Each spray nozzle on our orchard sprayer swings by hand about a bolt, which also feeds it. Seven a machine, 1,050 a year.

Measured from the feeding boss's face:
- **Boss:** M10 × 1 thread, 13 mm deep, mix at 100 bar behind it. A copper ring, 10 × 13.5 × 1, seals on the face.
- **Stack:** a 1.5 mm plastic washer, the nozzle's eye (18 mm wide, 14 mm bore, with the nozzle's 9 mm passage opening at its middle), a second washer, and a disc spring that must be held at 0.8 mm. The stack ends at 21.8 mm. Washers and spring have 14.2 mm bores.

Mix passes from the boss into the eye's bore, 2.1 L/min, without leaking at either end of the eye. Turning the nozzle must never loosen the bolt or change the spring's force. The mixes are corrosive, and the nozzle is turned under pressure.

If the head clamped the stack, turning the nozzle would undo the bolt. So it has a shoulder, which is tightened hard on the copper ring. From head to shoulder it is 20.8 mm; with the 1 mm ring this holds the stack at 21.8 mm and the spring at 0.8, however tight the bolt is.

It is turned from 304 bar, with a 17 mm hexagon head. The 13.95 mm body guides the eye. Two grooves, 11.6 mm in diameter and 2 mm wide, take O-rings of 11.5 × 1.5, squeezed by a fifth in the 14 mm bore. Between them lies a waist, fed by a 4 mm bore and a 3 mm cross hole. At 2.1 L/min the mix moves at 2.8 m/s in the bore.

The weakest section is the thread's relief, 8.5 mm across. If 100 bar acts on the whole copper ring, 1.43 kN on 44 mm² is 32 MPa, besides what the tightening adds.

CAD program (CadQuery, mm):

```python
"""Hollow bolt. z = 0 is the underside of its head; the thread points down, and the boss's face lies at z = -21.8."""

import math

import cadquery as cq

EDGE = 0.5  # lead-in chamfer of turned pieces
SEALING_RING = (10.2, 13.5, 1)
BALL_W = 18
WASHER_T = 1.5
STEM_EYE = 14
DISC_FITTED = 0.8
HOLLOW_AF, HOLLOW_GRIP = 17, BALL_W + 2 * WASHER_T + DISC_FITTED
HOLLOW_SHOULDER, HOLLOW_MIDDLE = SEALING_RING[2] - HOLLOW_GRIP, -DISC_FITTED - WASHER_T - BALL_W / 2  # the shoulder is tightened on a copper ring, so that the bolt stays when its stem is turned
HOLLOW_BOLT = [(10, HOLLOW_SHOULDER - 11, HOLLOW_SHOULDER), (STEM_EYE - 0.05, HOLLOW_SHOULDER, 0), (20, 0, 8)]
O_RING_OFF = 6.5
GROOVE_D = 11.6
GROOVE_W = 2
HOLLOW_WAIST, HOLLOW_BORE, HOLLOW_PORT = (GROOVE_D, HOLLOW_MIDDLE - 3, HOLLOW_MIDDLE + 3), 4, 3
HOLLOW_GROOVES = [(GROOVE_D, z - GROOVE_W / 2, z + GROOVE_W / 2) for z in (HOLLOW_MIDDLE - O_RING_OFF, HOLLOW_MIDDLE + O_RING_OFF)]
HOLLOW_RELIEF = (8.5, HOLLOW_SHOULDER - GROOVE_W, HOLLOW_SHOULDER)


def groove(d, z0, z1, outside=60):
    return cq.Workplane("XY", origin=(0, 0, z0)).circle(outside).circle(d / 2).extrude(z1 - z0)


tip, top = HOLLOW_BOLT[0][1], HOLLOW_BOLT[-1][2]
thread_r, shank_r, head_r = [d / 2 for d, _, _ in HOLLOW_BOLT]

bolt = (
    cq.Workplane("XZ")
    .polyline([
        (0, tip),
        (thread_r - EDGE, tip),
        (thread_r, tip + EDGE),
        (thread_r, HOLLOW_SHOULDER),
        (shank_r - EDGE, HOLLOW_SHOULDER),
        (shank_r, HOLLOW_SHOULDER + EDGE),
        (shank_r, 0),
        (head_r - EDGE, 0),
        (head_r, EDGE),
        (head_r, top - EDGE),
        (head_r - EDGE, top),
        (0, top),
    ])
    .close()
    .revolve(360, (0, 0, 0), (0, 1, 0))
)
hexagon = cq.Workplane("XY", origin=(0, 0, -40)).polygon(6, HOLLOW_AF / math.cos(math.pi / 6)).extrude(60)
bolt = bolt.intersect(hexagon)

for cut in (HOLLOW_RELIEF, HOLLOW_WAIST, *HOLLOW_GROOVES):
    bolt = bolt.cut(groove(*cut))

bore = cq.Workplane("XY", origin=(0, 0, tip)).circle(HOLLOW_BORE / 2).extrude(HOLLOW_WAIST[2] - tip)
port = cq.Workplane("YZ", origin=(0, 0, HOLLOW_MIDDLE)).circle(HOLLOW_PORT / 2).extrude(8, both=True)

result = bolt.cut(bore).cut(port)
```
